- Job: joins the cabinet's cables to the harness at the back of a robot arm's base, and stores slack so that the connector panel can be pulled out.
- Datum: the middle of four M8 threads, 170 × 70 mm, in the base's upright rear face. The floor is 73 mm below.
- Base opening: 150 × 84 mm, centred 1 mm below the datum. A 1 mm gasket lies between.
- A hose flange, 86 × 58 mm, sits inside that opening, 13 mm below the datum. It needs a 46 mm hole and two M6 threads 70 mm apart.
- A grease plug, 27 mm above the datum and 134 mm inside the base, must be reachable.
- So must the base's own M5 earth screw, 27 mm above the datum and 56 mm to the side away from the board. It sits on a boss in that corner of the opening, flush with the rear face. Its lug points to the middle and stands 9 mm out of that face.
- The removable panel carries a connector 113 mm high, and a 70 × 76 mm board centred 91 mm to one side.
- Inside: thirteen lines, 5 to 10 mm thick, in loops of 21 to 40 mm radius, up to 60 mm behind the panel.
- One M5 earth point.
- Coolant splash, IP54; tugged cables.
- 300 a year.

The box is a deep tray with one open end, so I make it as an A356 sand casting and mill the two end faces. It draws toward the panel with 1° of draft.

The connector and the board set the rim at 280 × 122 mm. With 6 mm walls the mouth is 268 × 110 mm, and the room is 68 mm deep, enough for loops 60 mm behind the panel on both sides of the hose.

The floor is 10 mm thick because it carries the hose flange's M6 threads. Spotfaces leave 8 mm under the M8 heads. A slot of 140 × 24 mm above the hose hole opens the way to the grease plug, and makes room for the base's earth screw and its lug.

Eight M5 threads hold the panel. They sit in bosses that run down the walls, so the rim stays narrow between them. The earth screw has its own 14 mm spotface, which is left bare when the rest is painted.

CAD program (CadQuery, mm):

```python
"""Connector box. x runs from the base toward the panel, and z up. The origin lies on the floor: the brief's datum is at (242, 0, 73), and the gasket's thickness is left out."""

import math
import cadquery as cq

DRAFT = 1
DRILL_POINT = 140


def grid(w, h):
    return [(w / 2, h / 2), (-w / 2, h / 2), (-w / 2, -h / 2), (w / 2, -h / 2)]


def rear(x, y=0, z=0):
    return cq.Workplane(cq.Plane((x, y, z), (0, 1, 0), (1, 0, 0)))


def front(x, y=0, z=0):
    return cq.Workplane(cq.Plane((x, y, z), (0, 1, 0), (-1, 0, 0)))


HOSE_WAY, HOSE_BOLT_CIRCLE = 46, 70
NECK_END = 242
PORT_Z = 100
BOX_END, BOX_WIDE, BOX_Z, BOX_WALL = 320, 280, (12, 134), 6
BOX_MIDDLE, BOX_HIGH = sum(BOX_Z) / 2, BOX_Z[1] - BOX_Z[0]
BOX_BOLTS = grid(170, 70)
PANEL_BOLTS = [(x, y) for x in (-130, -60, 60, 130) for y in (-52, 52)]
OUTLET_Z, BOX_WAY, BOX_FLOOR = 60, (140, 24, 10), 10  # the hose's flange; the slot before the grease plug
FLOOR_X = NECK_END + BOX_FLOOR

# the drafted body
outline = cq.Sketch().rect(BOX_WIDE, BOX_HIGH).vertices().fillet(10).reset()
body = front(BOX_END, 0, BOX_MIDDLE).placeSketch(outline).extrude(BOX_END - NECK_END, taper=DRAFT)

# the room inside, which leaves a boss round each of the panel's screws
boss_spots = [(x + math.copysign(3, x) * (abs(x) > 100), y + math.copysign(3, y)) for x, y in PANEL_BOLTS]
boss_outlines = cq.Sketch().push(boss_spots).rect(19, 19).reset().vertices().fillet(7).reset()
bosses = front(BOX_END, 0, BOX_MIDDLE).placeSketch(boss_outlines).extrude(BOX_END - FLOOR_X, taper=-DRAFT)
room = (
    front(BOX_END, 0, BOX_MIDDLE)
    .rect(BOX_WIDE - 2 * BOX_WALL, BOX_HIGH - 2 * BOX_WALL)
    .extrude(BOX_END - FLOOR_X, taper=DRAFT)
    .cut(bosses)
)

w, h, corner = BOX_WAY
way = rear(NECK_END, 0, PORT_Z).rect(w, h).extrude(20).edges("|X").fillet(corner)

# an M5 tapped hole, 10 deep, with its drill's point
drilled = 10 + 2 * 0.8
tap = (
    cq.Workplane("XZ")
    .polyline([
        (0, 0),
        (2.5, 0),
        (2.5, -10),
        (2.1, -10),
        (2.1, -drilled),
        (0, -drilled - 2.1 / math.tan(math.radians(DRILL_POINT / 2))),
    ])
    .close()
    .revolve(360, (0, 0, 0), (0, 1, 0))
    .val()
)

box = (
    body.cut(room)
    .cut(way)
    # the hose's seat and its flange's M6 threads
    .copyWorkplane(rear(FLOOR_X, 0, OUTLET_Z))
    .hole(HOSE_WAY, BOX_FLOOR)
    .copyWorkplane(rear(FLOOR_X, 0, OUTLET_Z))
    .pushPoints([(HOSE_BOLT_CIRCLE / 2, 0), (-HOSE_BOLT_CIRCLE / 2, 0)])
    .hole(6, BOX_FLOOR)
    # the spotfaced holes for the M8 screws
    .copyWorkplane(rear(FLOOR_X, 0, BOX_MIDDLE))
    .pushPoints(BOX_BOLTS)
    .cboreHole(9, 22, 2, BOX_FLOOR)
    # the earth's thread, in its machined face
    .copyWorkplane(rear(FLOOR_X, 58, OUTLET_Z))
    .cboreHole(5, 14, 1, BOX_FLOOR)
    # the panel's threads
    .copyWorkplane(rear(BOX_END, 0, BOX_MIDDLE))
    .pushPoints(PANEL_BOLTS)
    .cutEach(lambda loc: tap.moved(loc), True)
)

result = box
```
